Exhaust from our bench vacuum pump leaves through this part into a hose of 10 mm bore, which the user pushes on by hand.

It stands upright on the oil case. The case has a G 1/4 thread, about 6 mm long, in a flat seat. A flat seal lies between, 13.2 × 18 mm and 1.2 mm thick when tightened. The nearest wall beside the seat is 13 mm from the thread's axis. Above the seat, 89 mm is free.

The threaded hole is also where oil is filled in, so the part is unscrewed and refitted at least once a year. It passes up to 2.33 m³/h of air with oil mist and water vapour, at up to 90 °C, and should add next to no back pressure. Plan for 2,000 a year.

This is a hose barb that is taken out at each oil change. I mould it in glass-filled polyamide, which stands oil mist at 90 °C and gives barbs, spanner flats and thread in one shot. Two mould halves form the outside and a core pin the bore.

Four barbs rise from 9.6 to 11.6 mm, so a 10 mm hose slips on and is then stretched by 1.6 mm. The G 1/4 thread is 8 mm long. The seal takes 1.2 mm of that, and the rest fills the thread in the case. A 19 mm collar covers the 18 mm seal and clears the wall beside it by 3.5 mm. Above it a hexagon, 13 mm across flats, takes a spanner.

The bore narrows from 7.6 mm at the thread to 6.4 mm at the tip, which lets the pin draw out. At the tip, 2.33 m³/h through 32 mm² is 20 m/s, or only about 2 mbar of dynamic pressure.

CAD program (OpenSCAD, mm):

```openscad
// Outlet nozzle.

$fn = 96;
eps = 0.01;

G14 = 13.16;

NOZZLE_L = 39.5;
NOZZLE_THREAD = 8;
NOZZLE_HEX = 13;
BARB_PITCH = 7.25;

// The outline (r, z) revolved about Z.
module turned(profile) {
    rotate_extrude() polygon(profile);
}

module nozzle_outside() {
    barbs = [for (k = [0:3], p = [[4.8, 0], [5.8, 1]])
        [p[0], NOZZLE_L - (k + p[1]) * BARB_PITCH]];  // for 10 mm hose

    turned(concat(
        [[0, NOZZLE_L]],
        barbs,
        [
            [5.8, 3], [9.5, 2], [9.5, 0], [G14 / 2, 0],
            [G14 / 2, -NOZZLE_THREAD], [0, -NOZZLE_THREAD]
        ]
    ));
    translate([0, 0, 2])
        cylinder(r = NOZZLE_HEX / 2 / cos(30), h = NOZZLE_L - 4 * BARB_PITCH - 2, $fn = 6);
}

module nozzle_bore() {
    turned([
        [0, -NOZZLE_THREAD - eps], [3.8, -NOZZLE_THREAD - eps], [3.8, -NOZZLE_THREAD],
        [3.2, NOZZLE_L], [3.2, NOZZLE_L + eps], [0, NOZZLE_L + eps]
    ]);
}

difference() {
    nozzle_outside();
    nozzle_bore();
}
```
